- Cold end of a two-stage helium refrigerator in a cryopump. A displacer runs inside; outside is high vacuum.
- Datum: the open end, level with the inner end face of the first cylinder.
- First cylinder: 5 mm thick end wall with a 28 mm hole.
- Cold station: a copper block with a 25.7 mm bore, from 75 to 129 mm.
- Displacer: its piston ring seals on a 24 mm bore and travels between 6 and 34 mm. Its tip reaches 128.5 mm and must not strike. The ring enters from the open end.
- Pressure: swings between 7 and 20 bar, 28 bar at most; twice that must not make it yield.
- Temperature: about 80 K at the open end, 10 to 20 K at the other. Heat conducted between them is lost cooling.
- 114 million strokes in three years. 1,200 a year.

The wall has to hold helium yet carry little heat. In 304L at 0.8 mm, 28 bar gives 2.8 x 12.4 / 0.8 = 43 MPa, a quarter of the 170 MPa yield. The wall's 62 mm² over 65 mm of free length conducts roughly 0.3 W from 80 K to the cold station. A wall twice as thick would double that.

The closed end is 3 mm thick and in one piece with the tube, drilled from solid bar. So there is no weld at the cold end that could leak helium into the vacuum. The bore is 130 mm deep and leaves 1.5 mm beyond the displacer's tip.

At the open end the first 10 mm is 27.95 mm outside. This thicker foot fits the first cylinder's hole and gives a weld on the vacuum side about 2 mm of metal instead of 0.8. A 3 mm taper from 26 to 24 mm leads the piston ring in and ends before its travel begins.

The bore is honed after welding and brazing, which can distort it.

CAD program (OpenSCAD, mm):

```openscad
// Second cylinder.

$fn = 96;

BORE_2 = 24;

// Corners (diameter, z)
outside = [
    [27.95, 0],
    [27.95, 10],
    [25.6, 10],
    [25.6, 10 + 123]
];
inside = [
    [0, 3 + 127 + 3],
    [0, 3 + 127],
    [BORE_2, 3 + 127],
    [BORE_2, 3],
    [26, 0]
];

module revolved(points) {
    rotate_extrude()
        polygon([for (p = points) [p[0] / 2, p[1]]]);
}

revolved(concat(outside, inside));
```
